Pressing this button frees the lever of a drive tray. It rocks on an upright 4 mm pin, the datum; x rearward, y left.

- Bosses 17.7 mm apart hold the pin.
- Lever tongue: 7 mm high, front face at x −6.1, tip at y 1.3. It must be held against moving forward. On shutting it arrives from the front with a ramp and must push the catch aside.
- Finger pocket: mouth at x −11.1, outer side at y 14, 22 mm high. Brushing past must not press the button.
- Rest stop: a rib at x 0.8, y −8.7. Pressed stop, after 16°: a rib at x 3.8, y 10.3.
- Return spring: 4.5 mm outside diameter, on y 6.5, 13.5 mm long when its front end is at x 0.8; 3 N there, 0.85 N/mm.
- Finger load 30 N against the stop; release at 10 N or less.
- 500 swaps without grease; 200,000 a year.

Acetal slides on steel and on the tongue without grease. One outline, moulded along the pin's axis and parted at half height, gives pad, catch and arm together, with a tall hub to keep it upright.

The catch overlaps the tongue by 1.4 mm at the rounded noses. They meet slightly to the left of the pin's axis, so a pull on the lever turns the catch further shut. Its nose is a point on which the tongue can't rest.

The pad lies 3.3 mm inside the pocket's mouth. At release, after about 13°, the spring gives 3 + 0.85 x 1.5 = 4.3 N, so the finger needs about 4 N.

The 1.6 mm arm carries the spring's peg and meets both ribs. With 30 N at the pad's outer end, the arm sees about 34 N x 7 mm over 4.7 mm³ = 51 MPa. A web between arm and pad props the pad.

The part in FreeCAD (millimetres):

```python
"""Release button, in the tray's coordinates: the pin's axis stands at x 4.6, y 35.3 (rocker), and half height is z 13.5."""

import math

import FreeCAD as App
import Part
from FreeCAD import Vector

height = 27
mid = height / 2
taper = 0.5
wall = 1.6
pin_d = 4
pin_bore = pin_d + 0.2
rocker = (4.6, 35.3)
hub_h = 17.4
lever_rear = -1.5
tongue_tip = 36.9
tongue_h = 7
point_r = 0.2
button_h, pad_x, pad_end, catch_y, arm_end, hub_r = 11, -3.2, 46, 34.9, 25.8, 3.3
arm_x, arm_tip, button_r = rocker[0] + wall / 2, 46.6, 0.5  # pressed, the arm's round tip meets the middle of its stop rib
coil_y = 41.8
peg_d, peg_l = 3.1, 2
draft = math.tan(math.radians(2 * taper))


def outline(points, inset, z):
    """A polygon with rounded corners, from counterclockwise (x, y, radius), moved inwards by inset."""
    corners = [Vector(x, y, z) for x, y, _ in points]
    bends = []
    for i, corner in enumerate(corners):
        radius = points[i][2]
        u = (corner - corners[i - 1]).normalize()
        v = (corners[(i + 1) % len(corners)] - corner).normalize()
        turn = math.atan2(u.cross(v).z, u.dot(v))
        p = corner + (v - u) * (inset / math.sin(turn))
        if radius:
            radius -= math.copysign(inset, turn)  # inner corners widen
            reach = radius * math.tan(abs(turn) / 2)
            depth = radius * (1 / math.cos(turn / 2) - 1)
            bends.append((p - u * reach, p + (v - u).normalize() * depth, p + v * reach))
        else:
            bends.append((p,))
    edges = []
    for i, bend in enumerate(bends):
        edges.append(Part.LineSegment(bends[i - 1][-1], bend[0]).toShape())
        if len(bend) == 3:
            edges.append(Part.Arc(*bend).toShape())
    return Part.Wire(edges)


def prism(points, high):
    """Extrudes an outline both ways from the middle, with draft."""
    inset = high / 2 * draft
    sections = [
        outline(points, inset, mid - high / 2),
        outline(points, 0, mid),
        outline(points, inset, mid + high / 2),
    ]
    return Part.makeLoft(sections, True, True)


catch_x, spine, arm, r = lever_rear - 0.15, tongue_tip + 0.1, arm_x - wall, button_r

# The pad in front, a spine, and an arm for spring and stops
plan = [(pad_x, pad_end, r), (pad_x, spine, 0), (arm_x, spine, 0), (arm_x, arm_tip, r), (arm, arm_tip, r),
        (arm, spine + wall + r, r), (catch_x, spine + wall + r, r), (catch_x, pad_end, r)]
arm_plan = [(arm, arm_end, r), (arm_x, arm_end, r), (arm_x, spine + r, 0), (arm, spine + r, 0)]
catch = [(pad_x, spine + r, 0), (pad_x, catch_y + catch_x - pad_x, 0), (catch_x, catch_y, point_r), (catch_x, spine + r, 0)]

center = Vector(*rocker, mid)
hub = [
    Part.makeCone(hub_r, hub_r - hub_h / 2 * draft, hub_h / 2, center, Vector(0, 0, way))
    for way in (1, -1)
]

button = prism(plan, button_h).multiFuse([prism(arm_plan, button_h), prism(catch, tongue_h)] + hub)
for way in (1, -1):
    bore = Part.makeCone(pin_bore / 2, pin_bore / 2 + 0.1, hub_h / 2, center, Vector(0, 0, way))
    button = button.cut(bore)

# a web props the pad
web_x, web_y = (catch_x - r, arm + r), (spine + wall, pad_end - 2 * r)
web = Part.makeBox(web_x[1] - web_x[0], web_y[1] - web_y[0], wall, Vector(web_x[0], web_y[0], mid - wall / 2))
spring_peg = Part.makeCone(peg_d / 2, peg_d / 2 - 0.15, peg_l + 0.5, Vector(arm_x - 0.5, coil_y, mid), Vector(1, 0, 0))

result = button.multiFuse([web, spring_peg]).removeSplitter()
Part.show(result)
```
